In a small isolating transformer, this part separates the input windings from the output windings wound over them. It also has to keep the end turns of the first output winding from slipping. Positions are from the coil's centre.

- Underneath: a finished coil 141.4 × 84 mm outside, with 14 mm corner radii. Its turns cover the middle 68 mm of an 80 mm length.
- On top: three layers of 3.35 × 1.25 mm flat wire, 68 mm long and 4.2 mm high in all.
- Ends: bobbin cheeks 80.2 mm apart at their closest.
- One sleeved tail leaves at each end of the output winding, on the same short side, 10 mm above centre. It needs 10 mm of width.
- At most 2.6 mm may lie between the windings.
- Withstand 2.5 kV for one minute, with at least 10 mm of surface path between the windings away from the tails.
- Insulation class 180; varnished and potted.
- 3,000 a year, on ordinary layer-winding machines.

The surface path decides this part more than its thickness does. At 1 mm, the 2.5 kV test puts 2.5 kV/mm across aramid paper, which is well within what it can stand. The paper suits class 180 and is wound on from the roll on the same machine as the wire. Because it goes on in turns, a flaw in one is covered by the next.

The paper is 80 mm wide, almost the full space between the cheeks, while the turns cover only 68 mm. It therefore runs 6 mm past them at each edge, and the path round it is 6 + 1 + 6 = 13 mm.

Those 6 mm edges are built up with margin strips 4.2 mm high, level with the winding that goes on next. Without them its end turns could slide off towards the cheeks and shorten the path.

A 10 mm gap in each strip, on one short side, lets the tail out. The path is shorter there, so it relies on the tail's sleeve. The sheet underneath stays whole.

The model, in build123d:

```python
"""Barrier."""

from build123d import *

TONGUE = 57
STACK = 114
SHIM_T = 0.5
BORE_X, BORE_Y = STACK + 2 * SHIM_T, TONGUE + 0.6  # EI bobbin; the stack scatters more than the stamped tongue
BOBBIN_WALL = 2.2
BOBBIN_R = 3
TUBE_X, TUBE_Y = BORE_X + 2 * BOBBIN_WALL, BORE_Y + 2 * BOBBIN_WALL
CHEEK_X = 170
CHEEK_Y = 113
TAIL_YS, TAIL_GAP = (10, 22), 10  # where the inner and the outer windings' tails come out, above the coil's axis
PAPER_L, WINDING_L = 80, 68  # margin strips on the papers fill the difference
BUILD = {"Tube wrap": 0.3, "Inner primary": 5.2, "Primary interlayer": 0.3, "Outer primary": 5.2, "Barrier": 1,
         "Inner secondary": 4.2, "Secondary interlayer": 0.3, "Outer secondary": 4.2, "Outer wrap": 0.5}  # the window leaves a fifth more for bulge
EXITS = {"Inner primary": (1, 0), "Outer primary": (1, 1), "Inner secondary": (-1, 0), "Outer secondary": (-1, 1)}  # side of the core, inner or outer


def build_under(name):
    """Thickness of all that is wound before this layer."""
    return sum(list(BUILD.values())[:list(BUILD).index(name)])


def coil_section(build):
    with BuildSketch() as section:
        RectangleRounded(TUBE_X + 2 * build, TUBE_Y + 2 * build, BOBBIN_R + build)
    return section.sketch


def layer(name, length):
    with BuildPart() as ring:
        with BuildSketch():
            add(coil_section(build_under(name) + BUILD[name]))
            add(coil_section(build_under(name)), mode=Mode.SUBTRACT)
        extrude(amount=length / 2, both=True)
    return ring.part


name = "Barrier"
winding = "Inner secondary"
length = PAPER_L

side, outer = EXITS[winding]
with BuildPart() as paper:
    add(layer(winding, length))
    Box(CHEEK_X, CHEEK_Y, WINDING_L, mode=Mode.SUBTRACT)
    with Locations((side * CHEEK_X / 4, TAIL_YS[outer])):
        Box(CHEEK_X / 2, TAIL_GAP, length, mode=Mode.SUBTRACT)
    add(layer(name, length))

result = paper.part
```
